Three level gauges show the oil in a mining machine's hydraulic tank. The tank's wall is too thin to hold their bolts, so a part is needed between wall and gauge.

- Tank wall: 6 mm mild steel, with two 17.5 mm holes 254 mm apart.
- Gauge: 254 mm between bolts, 40 mm wide with round ends, 22 mm thick under the bolt heads.
- Bolts: hollow M12 × 35, with seals. Oil enters through the end of each bolt, which must stay open to the tank.
- The joint to the tank must be oil-tight for life.
- The gauge must seal on a flat face and come off without dropping loose parts into the tank.
- 120 a year.

A 6 mm wall would give an M12 bolt fewer than four threads. This bar gives it nearly seven: it is 12 mm thick, and the pitch is 1.75.

The thickness also suits the bolt's length. Of its 35 mm, 22 lie in the gauge and 12 in the bar, so the hollow end stands 1 mm into the wall's 17.5 mm hole and stays open to the oil.

The bar is laser-cut from S235, like the tank, and welded to it all round. Its outline follows the gauge with round ends, 304 × 50 mm, which leaves a 5 mm margin outside the gauge. The weld therefore stays off the sealing face, and it has no corners, where leaks tend to start. The two holes are drilled and tapped 254 mm apart.

CAD program (CadQuery, mm):

```python
"""Gauge bar."""

import cadquery as cq

GAUGE_ZS = (100, 354)
GAUGE_BAR_T = 12

pitch = GAUGE_ZS[1] - GAUGE_ZS[0]

# Welded oil-tight on the tank, for the level gauge's bolts
result = (
    cq.Workplane("XY")
    .slot2D(pitch + 50, 50)
    .rarray(pitch, 1, 2, 1)
    .circle(12 / 2)
    .extrude(GAUGE_BAR_T / 2, both=True)
)
```
